- Cover over an optical encoder at the rear of a motor. It keeps out fingers, wire ends and stray light (IP40), and comes off for service.
- Datum: the motor's rear ring face, z = 0. Angles anticlockwise, looking into the cover's open side.
- Guide: a round lip, 53.8 mm outside, up to z = 3.8.
- Supports: two posts with M2.5 threads, tops at z = 25.4, radius 22.3, at 45° and 225°.
- Leads: a rubber grommet at 180°, neck 6.4 mm wide, from z = 1.2 to 5.8, open toward the motor.
- Inside: a board 52 mm across, and parts up to z = 20.
- Room: 65 mm square, and 40 mm behind the ring face.
- Air indoors, up to 70 °C under the cover. 20,000 a year.

A round cover at this volume is a drawn cup. DC01 at 0.8 mm is stiff enough to handle and opaque, and zinc plating protects it, cut edges included.

The wall is 55.6 mm outside and 54.0 inside, so the lip guides it with 0.1 mm a side. The cup is 25.9 mm high. Its blank is about 92 mm across before the trimming allowance, 1.7 times the cup's diameter, which one draw can manage. The outer corner has a radius of 2.4 mm so the sheet flows.

Height is set by the posts alone: the bottom sits on them and the rim stays 0.3 mm off the ring face. If both touched, the screws would bend the bottom. That slit is covered by the lip, which overlaps the wall by up to 3.5 mm.

Two 2.9 mm holes take the screws. A notch 6.6 mm wide runs up from the rim, so the cup drops over the grommet with the leads already in place.

CAD program (build123d, mm):

```python
"""Encoder cup. Stands on its bottom: z = 0 is the bottom's outside, 26.2 behind the motor's ring face, and z runs toward the motor.

REAR_FACE_Z, RING_END_Z, CUP_Z and CUP_END_Z count rearward from the motor's front mounting face, so the ring face is at 50.
The post angles are as seen from behind the motor, so the holes take -y.
"""

import math
from build123d import *

REAR_FACE_Z = 51.2
RING_END_Z = 50
CUP_D, CUP_Z, CUP_END_Z, CUP_R = 55.6, RING_END_Z + 0.3, 76.2, 2.4  # the bracket's lip guides the rim, and the bottom seats on two posts of its own
CUP_T = 0.8
SCREW_HOLE_D = 2.9
POST_R = 22.3
BOARD_POST_ANGLES = (105, 225, 345)
CUP_POST_ANGLES = (135, 315)
SIGNAL_NECK = (6.4, 4.6)


def polar(radius, degrees):
    return radius * math.cos(math.radians(degrees)), radius * math.sin(math.radians(degrees))


def outline(corners, plane=Plane.XZ):
    """A face through corners (a, b), or (a, b, radius) where one is rounded."""
    with BuildSketch(plane) as face:
        Polygon(*[corner[:2] for corner in corners], align=None)
        for a, b, radius in (corner for corner in corners if len(corner) == 3):
            fillet(face.vertices().sort_by_distance((a, b, 0))[0], radius)
    return face.sketch


BOARD_POST_SPOTS, CUP_POST_SPOTS = ([polar(POST_R, angle) for angle in angles] for angles in (BOARD_POST_ANGLES, CUP_POST_ANGLES))
CUP_HOLE_SPOTS = [(x, -y) for x, y in CUP_POST_SPOTS]
CUP_NOTCH_W, CUP_NOTCH_Z, CUP_NOTCH_R = SIGNAL_NECK[0] + 0.2, CUP_END_Z - REAR_FACE_Z - SIGNAL_NECK[1], 0.4

out, height = CUP_D / 2, CUP_END_Z - CUP_Z
with BuildPart() as cup:
    revolve(outline([(0, 0), (out, 0, CUP_R), (out, height), (out - CUP_T, height), (out - CUP_T, CUP_T, CUP_R - CUP_T), (0, CUP_T)]), Axis.Z)
    with Locations(*CUP_HOLE_SPOTS):
        Hole(SCREW_HOLE_D / 2)
    with BuildSketch(Plane.YZ), Locations((0, CUP_NOTCH_Z)):
        RectangleRounded(CUP_NOTCH_W, height, CUP_NOTCH_R, align=(Align.CENTER, Align.MIN))
    extrude(amount=-CUP_D, mode=Mode.SUBTRACT)

result = cup.part
```
